- Main body of a robot joint motor, used dry. 1,500 a year. z back from the output face; mm.
- Robot frame: z 37.7, 120 across, ten M4 on 106 from 0°, 120 N m peak.
- Front cover: z 3.7; centring ring 110.94, to z 8.4; twelve M2.5 on 115 from 0°; 2 mm dowel at 15°.
- Rotor: 110 across, z 10.2-29.5, and to z 30 inside radius 48. Bearing 24 outside, z 30.2-35.2, slides; wave washer, 0.6 fitted, behind.
- Rear cover: 94 across, from z 39; M2.5 at radius 43.5, ±16° and 180±16°. Round these screws, four feet 4.3 across reach down to z 36.5 and centre the cover inside the housing's collar. Its lug, at 270° to z 33.5, must foul if reversed.
- Board spacers: M2.5 at radius 40, ±52° and 180±52°. Encoder axle: 3 mm, 24 out at 0°.
- Five leads, up to 1.8 thick, run from 195°, z 5, to the rear bay under a strip 21 wide, seated 56.5 out.
- Its M2 screws: ±8 across, z 6.1 (into the front cover) and 35.3.

One piece has to centre the rotor's bearing on the front cover's ring, so I turn it from 6061-T6 bar, mill both faces and anodise it black.

- The 111 bore clears the rotor by 0.5. The wall behind stands at z 30.6, but steps forward to z 30 under the M4 threads. Their holes are drilled 7.1 deep and keep a 0.6 floor. They must be finished with a flat-ended cutter: the point of a 3.3 drill is 1.0 long and would break through.
- The bearing slides in a 24.01 seat. A lip 0.7 thick backs the wave washer.
- The rear bay is milled down to z 32.4, leaving a 1.8 floor and room for slack leads. Pads stay standing for screws, spacers and encoder axle. One more pad stops the cover's lug if the cover is turned round.
- The leads leave through a window that ends at z 9, ahead of the rotor. They re-enter behind it through two tunnels, one each side of a cover screw. The window's rim is chamfered 0.4, because a taut lead bears on it.

CAD program (build123d, mm):

```python
"""Housing."""

from math import atan2, cos, degrees, hypot, radians, sin
from build123d import *

BODY_D, BODY_L = 120, 37.7
STEP_D = 94
STEP_FLATS = 88
Z_SEAM = 3.7
BREAK, EDGE, LEAD_IN = 0.2, 0.3, 0.5
MOUNT_PCD, MOUNT_COUNT, MOUNT_THREAD, MOUNT_DEPTH = 106, 10, 4, 6  # ten M4 in the rear face
RIM_PCD, RIM_COUNT = 115, 12
CASE_THREAD = 2.5
CASE_THREAD_DEPTH = 5.4
PITCH = {2: 0.4, 2.5: 0.45, 3: 0.5, 4: 0.7, 5: 0.8}  # ISO metric coarse
CLEARANCE_HOLE = {2: 2.2, 2.5: 2.7, 4: 4.3}
REAM_STOCK, REAM_SHORT = 0.2, 0.5  # a dowel's hole is drilled so much narrower, and so much deeper
CASE_BORE_D, Z_WALL_RIM, WALL_STEP_D, Z_WALL = 111, 30, 99, 30.6  # rotor room and rear wall
Z_COLLAR, COLLAR_ID = 39, 91.5  # the rear cover stands on this collar
Z_DECK = 36.5  # floor inside the collar
WELL_D, Z_WELL, WELL_FILLET, WELL_HUB_D = 90, 32.4, 3.2, 29  # electronics bay
SCREW_LOBE_W, POST_LOBE_W, WALL_HOLE_D = 5, 6.4, 21.5
RIM_DOWEL_D = 2
RIM_DOWEL_L = 6
RIM_DOWEL_PROUD = 1.8
STRIP_ANGLE = 195
STRIP_W = 21
STRIP_SEAT = 56.5
STRIP_THREAD, STRIP_SCREW_L, STRIP_SCREW_V, STRIP_SCREW_INSET = 2, 6, 8, 2.4
CHANNEL_W = 10.6
CORNER_R = 1.6
Z_LEAD_WINDOW, LEAD_EDGE = 9, 0.4  # a taut lead bears on this chamfered edge, ahead of the rotor's rim
ENTRY_W, ENTRY_FLOOR, Z_ENTRY, Z_ENTRY_END = 12.6, 50, 30.6, 36.1
TUNNEL_V, TUNNEL_W, TUNNEL_H, TUNNEL_END, Z_TUNNEL = -3.7, 5, 3.4, 41.5, 34.2  # oval, for two phases with their crimped contacts
ROUND_TUNNEL_V, ROUND_TUNNEL_END = 4.5, 39.5  # for the third phase and the thermistor
LID_SCREW_R = 43.5
LID_SCREW_ANGLE = 16
LUG_W = 6
OUTPUT_BEARING = (50, 66, 8)
ROTOR_BEARING = (15, 24, 5)
WASHER = (8, 14, 0.3)
SLIDE = 0.01
Z_BEARING = 2.2
Z_BEARING_END = Z_BEARING + OUTPUT_BEARING[2]
SEAT_LIP_T = 1.6
WAVE_ROOM = 0.6
PLANET_W, PLANET_FLOAT = 12, 0.1
Z_RING = Z_BEARING_END + SEAT_LIP_T
Z_PLATE = Z_RING + PLANET_W + PLANET_FLOAT + 2 * WASHER[2]
PLATE_T = 3
Z_PLATE_BACK = Z_PLATE + PLATE_T
ROTOR_WEB_T = 2
HUB_STEP = 0.2
Z_ROTOR = Z_PLATE_BACK + 0.5
Z_ROTOR_BEARING = Z_ROTOR + ROTOR_WEB_T + HUB_STEP
Z_WAVE = Z_ROTOR_BEARING + ROTOR_BEARING[2]
ENCODER_MODULE = 0.7
PINION_TEETH = 28
WHEEL_TEETH = 40
ENCODER_PLAY = 0.2  # on the centres, for the nylon to swell
WHEEL_X = ENCODER_MODULE * (PINION_TEETH + WHEEL_TEETH) / 2 + ENCODER_PLAY
AXLE_SEAT_D = 3
AXLE_LOBE_W = 7
SPACER_R = 40
SPACER_ANGLE = 52


def polar(r, angle):
    return r * cos(radians(angle)), r * sin(radians(angle))


def around(count, start=0):
    return [start + 360 * k / count for k in range(count)]


def four_ways(angle):
    return [angle, 180 - angle, 180 + angle, -angle]


MOUNT_HOLES = [polar(MOUNT_PCD / 2, a) for a in around(MOUNT_COUNT)]
RIM_SCREWS = [polar(RIM_PCD / 2, a) for a in around(RIM_COUNT)]
RIM_DOWEL = polar(RIM_PCD / 2, STRIP_ANGLE + 180)
LID_SCREWS = [polar(LID_SCREW_R, a) for a in four_ways(LID_SCREW_ANGLE)]
SPACERS = [polar(SPACER_R, a) for a in four_ways(SPACER_ANGLE)]
STRIP_SCREWS = [(side * STRIP_SCREW_V, z) for z in (Z_SEAM + STRIP_SCREW_INSET, BODY_L - STRIP_SCREW_INSET) for side in (-1, 1)]
DOWN = (Align.CENTER, Align.CENTER, Align.MAX)
UP = (Align.CENTER, Align.CENTER, Align.MIN)


def level(z):
    return Plane.XY.offset(z)


def facing_front(z):
    return Plane((0, 0, z), x_dir=(1, 0, 0), z_dir=(0, 0, -1))


def radial(angle, distance):
    """The plane that faces outward at this angle: its x runs round the case, its y along the axis."""
    return Plane((*polar(distance, angle), 0), x_dir=(*polar(1, angle + 90), 0), z_dir=(*polar(1, angle), 0))


def broken(profile):
    """The corners (r, z) of a turned profile; a third number chamfers that corner."""
    points = []
    for before, (r, z, *size), after in zip(profile[-1:] + profile, profile, profile[1:] + profile[:1]):
        if not size:
            points.append((r, z))
            continue
        for other in (before, after):
            share = size[0] / hypot(other[0] - r, other[1] - z)
            points.append((r + (other[0] - r) * share, z + (other[1] - z) * share))
    return points


def half_section(profile):
    with BuildSketch(Plane.XZ) as section:
        Polygon(*broken(profile), align=None)
    return section.sketch


def drilled_depth(size, depth):
    """A blind thread is drilled a good one and a half pitches deeper."""
    return round(depth + 1.5 * PITCH[size] + 0.05, 1)


def blind_thread(size, depth, mouth=0.2):
    """The room of a countersunk, tapped hole with a flat floor, running down from the origin."""
    core, floor = (size - PITCH[size]) / 2, drilled_depth(size, depth)
    with BuildPart() as room:
        revolve(half_section([(0, 0), (size / 2 + mouth, 0), (size / 2, -mouth), (size / 2, -depth), (core, -depth), (core, -floor), (0, -floor)]))
    return room.part


def dowel_hole(d, depth):
    """The room of a reamed hole with a lead-in and a flat floor, running down from the origin."""
    pilot, floor = (d - REAM_STOCK) / 2, depth + REAM_SHORT
    with BuildPart() as room:
        revolve(half_section([(0, 0), (d / 2 + BREAK, 0), (d / 2, -BREAK), (d / 2, -depth), (pilot, -depth), (pilot, -floor), (0, -floor)]))
    return room.part


def broken_rim(plane, opening, size=BREAK):
    """The room of the chamfer round an opening that goes down from this plane."""
    with BuildPart() as room:
        with BuildSketch(plane.offset(-size)):
            add(opening)
        extrude(amount=size, taper=-45)
    return room.part


def sharp_corners(sketch):
    """The corners of an outline at which two edges meet at an angle."""
    ends = [(edge @ t, edge % t) for edge in sketch.edges() for t in (0, 1)]
    headings = lambda corner: [heading for end, heading in ends if (end - Vector(corner)).length < 1e-4]
    return [corner for corner in sketch.vertices() if Vector.cross(*headings(corner)).length > 0.02]


def rolled(sketch, radius):
    """As much of an outline as a cutter of this radius reaches from within."""
    with BuildSketch() as reached:
        make_face(sketch.wire().offset_2d(-radius).offset_2d(radius))
    return reached.sketch


def lobes(places, width):
    """Round-nosed pads that run from these points out into a wall."""
    with BuildSketch() as pads:
        for x, y in places:
            with Locations(Pos(x, y) * Rot(0, 0, degrees(atan2(y, x))) * Pos(width, 0)):
                SlotCenterToCenter(2 * width, width)
    return pads.sketch


HOUSING_PROFILE = [
    (CASE_BORE_D / 2, Z_SEAM, EDGE), (BODY_D / 2, Z_SEAM, EDGE), (BODY_D / 2, BODY_L, EDGE), (STEP_D / 2, BODY_L), (STEP_D / 2, Z_COLLAR, EDGE),
    (COLLAR_ID / 2, Z_COLLAR, EDGE), (COLLAR_ID / 2, Z_DECK), (WALL_HOLE_D / 2, Z_DECK),
    (WALL_HOLE_D / 2, Z_WAVE + WAVE_ROOM), ((ROTOR_BEARING[1] + SLIDE) / 2, Z_WAVE + WAVE_ROOM),
    ((ROTOR_BEARING[1] + SLIDE) / 2, Z_WALL, LEAD_IN), (WALL_STEP_D / 2, Z_WALL), (WALL_STEP_D / 2, Z_WALL_RIM), (CASE_BORE_D / 2, Z_WALL_RIM)]
RIM_DOWEL_DEPTH = RIM_DOWEL_L - RIM_DOWEL_PROUD + BREAK


def well_island():
    with BuildSketch() as island:
        Circle(WELL_HUB_D / 2)
        with Locations((WHEEL_X / 2, 0)):
            SlotCenterToCenter(WHEEL_X, AXLE_LOBE_W)
        fillet(sharp_corners(island), WELL_FILLET)
    return island.sketch


def well_outline():
    with BuildSketch() as well:
        Circle(WELL_D / 2)
        add(lobes(LID_SCREWS, SCREW_LOBE_W), mode=Mode.SUBTRACT)
        add(lobes(SPACERS, POST_LOBE_W), mode=Mode.SUBTRACT)
        add(lobes([(0, STEP_FLATS / 2)], LUG_W), mode=Mode.SUBTRACT)
        add(rolled(well.sketch, WELL_FILLET), mode=Mode.REPLACE)
        add(well_island(), mode=Mode.SUBTRACT)
    return well.sketch


def rounded_window(width, z0, z1, corner, middle=0):
    with BuildSketch() as window:
        with Locations((middle, (z0 + z1) / 2)):
            RectangleRounded(width, z1 - z0, corner)
    return window.sketch


def lead_window():
    return rounded_window(CHANNEL_W, Z_SEAM - 2 * CORNER_R, Z_LEAD_WINDOW, CORNER_R)


def lead_entry():
    return rounded_window(ENTRY_W, Z_ENTRY, Z_ENTRY_END, CORNER_R)


def oval_tunnel():
    with BuildSketch() as tunnel:
        with Locations((TUNNEL_V, Z_TUNNEL)):
            SlotOverall(TUNNEL_W, TUNNEL_H)
    return tunnel.sketch


with BuildPart() as housing:
    revolve(half_section(HOUSING_PROFILE))
    extrude(level(Z_DECK) * well_outline(), amount=Z_WELL - Z_DECK, dir=(0, 0, 1), mode=Mode.SUBTRACT)
    with Locations(*[(*p, BODY_L) for p in MOUNT_HOLES]):
        add(blind_thread(MOUNT_THREAD, MOUNT_DEPTH, 0.35), mode=Mode.SUBTRACT)
    with Locations(*LID_SCREWS, *SPACERS):
        Cylinder(CASE_THREAD / 2, Z_DECK, align=UP, mode=Mode.SUBTRACT)
    with Locations((WHEEL_X, 0)):
        Cylinder(AXLE_SEAT_D / 2, Z_DECK, align=UP, mode=Mode.SUBTRACT)
    with Locations(*[Pos(*p) * facing_front(Z_SEAM).location for p in RIM_SCREWS]):
        add(blind_thread(CASE_THREAD, CASE_THREAD_DEPTH, 0.1), mode=Mode.SUBTRACT)
    with Locations(Pos(*RIM_DOWEL) * facing_front(Z_SEAM).location):
        add(dowel_hole(RIM_DOWEL_D, RIM_DOWEL_DEPTH), mode=Mode.SUBTRACT)
    # Seat of the side strip
    with BuildSketch(radial(STRIP_ANGLE, STRIP_SEAT)):
        Rectangle(STRIP_W, 2 * BODY_L + 2)
    extrude(amount=BODY_D / 2 - STRIP_SEAT, mode=Mode.SUBTRACT)
    # Way of the motor leads: out through the wall, in again behind the rotor, and past a cover screw
    seat = radial(STRIP_ANGLE, STRIP_SEAT)
    for opening in (lead_window(), lead_entry()):
        extrude(seat * opening, amount=ENTRY_FLOOR - STRIP_SEAT, dir=seat.z_dir, mode=Mode.SUBTRACT)
        add(broken_rim(seat, opening, LEAD_EDGE), mode=Mode.SUBTRACT)
    extrude(seat * oval_tunnel(), amount=TUNNEL_END - STRIP_SEAT, dir=seat.z_dir, mode=Mode.SUBTRACT)
    with Locations(seat.location * Pos(ROUND_TUNNEL_V, Z_TUNNEL)):
        Cylinder(TUNNEL_H / 2, STRIP_SEAT - ROUND_TUNNEL_END, align=DOWN, mode=Mode.SUBTRACT)
    with Locations(*[seat.location * Pos(*p) for p in STRIP_SCREWS[:2]]):
        Cylinder(CLEARANCE_HOLE[STRIP_THREAD] / 2, STRIP_SCREW_L, align=DOWN, mode=Mode.SUBTRACT)
    with Locations(*[seat.location * Pos(*p) for p in STRIP_SCREWS[2:]]):
        add(blind_thread(STRIP_THREAD, STRIP_SCREW_L, 0.1), mode=Mode.SUBTRACT)

result = housing.part
```
